The toe of a powered prosthetic foot swings on this shaft, through about 50 degrees. Measure from the foot's mid-plane. Two needle bearings for a 10 mm journal sit in the frame, each 12 mm long, centred 15.8 mm either side. They have no inner rings.

The toe's ears lie outside them, from 23.6 to 29 mm. The far ear has a 10 mm bore; the near one has an 8 mm bore that is clamped by a screw, and this must fix the shaft endways too. Outside the near ear, a small gear with a 6.35 mm bore and an 11.5 mm hub turns with it. Assembly is from the far side only.

The bearings carry 3.1 kN together, and one may see 2.9 kN when the wearer stands on the toe's edge. Worn mass matters. Five a year.

Needles run straight on the shaft, so its surface must be hard and ground. 16MnCr5, case-hardened, gives that over a tough core. I turn and drill it first, then harden and grind.

It goes in from the far side, so it steps down only toward the near side: 10, 8 and 6.35 mm, each 0.01 under. The first shoulder lies at 23.6 mm and stops on the near ear, whose clamp then holds the 8 mm neck. The stub is 12.7 mm long and carries the gear's whole hub. A grinding wheel can't reach into a sharp corner, and a radius of 0.2 mm left there would hold the first shoulder nearly as far off the ear's square-edged bore. So the neck and the stub each have a relief at their foot, 1 mm wide and 0.2 mm deep, with rounded corners. That leaves the clamp 4 mm of the neck to grip.

To save mass I drill a 5 mm hole 38 mm deep from the far end, which leaves the near bearing's place and the steps solid. With 2.9 kN on the far bearing and 0.2 kN on the near one, the far ear takes 2.36 kN. Its middle is 10.5 mm from the bearing's, so the hollow section sees 24.8 N m / 92 mm³ = 270 MPa. With the 2.9 kN on the near bearing instead, the neck is loaded 3 mm from its shoulder, and its relief sees 7.1 N m / 43 mm³ = 165 MPa, or about 410 in the corner, which the hardened steel bears. The edges are chamfered 0.4 mm to enter the bearings.

The part in build123d (millimetres):

```python
"""Ankle shaft. Its z points to the near side, where its shoulder stops on the toe's ear."""

from build123d import *

EDGE = 0.4
SHAFT_D, JOURNAL_D, SHAFT_PLAY = 8, 10, 0.01
STUB_D, STUB_END_Y, ANKLE_BORE = 6.35, 41.7, (5, 38)  # the ankle shaft is drilled from its far end
EAR_Y = 29
EAR_IN_Y = 23.6
RELIEF_W, RELIEF_DEPTH, RELIEF_R = 1, 0.2, 0.15  # grinding relief at the foot of the neck and of the stub
FOOT = (Align.CENTER, Align.CENTER, Align.MIN)

with BuildPart() as shaft:
    for d, end in ((JOURNAL_D - SHAFT_PLAY, EAR_IN_Y), (SHAFT_D - SHAFT_PLAY, EAR_Y), (STUB_D - SHAFT_PLAY, STUB_END_Y)):
        with Locations((0, 0, -EAR_Y)):
            Cylinder(d / 2, EAR_Y + end, align=FOOT)
        chamfer(shaft.edges().group_by(Axis.Z)[-1], EDGE)
    chamfer(shaft.edges().group_by(Axis.Z)[0], EDGE)
    with Locations(Pos(0, 0, -EAR_Y) * Rot(180, 0, 0)):
        Hole(ANKLE_BORE[0] / 2, ANKLE_BORE[1])
    with BuildSketch(Plane.XZ):  # the reliefs start flush with the shoulders, which so seat on square edges
        for d, shoulder in ((SHAFT_D, EAR_IN_Y), (STUB_D, EAR_Y)):
            with Locations(((d - SHAFT_PLAY) / 2 - RELIEF_DEPTH, shoulder)):
                RectangleRounded(RELIEF_W, RELIEF_W, RELIEF_R, align=(Align.MIN, Align.MIN))
    revolve(axis=Axis.Z, mode=Mode.SUBTRACT)

result = shaft.part
```
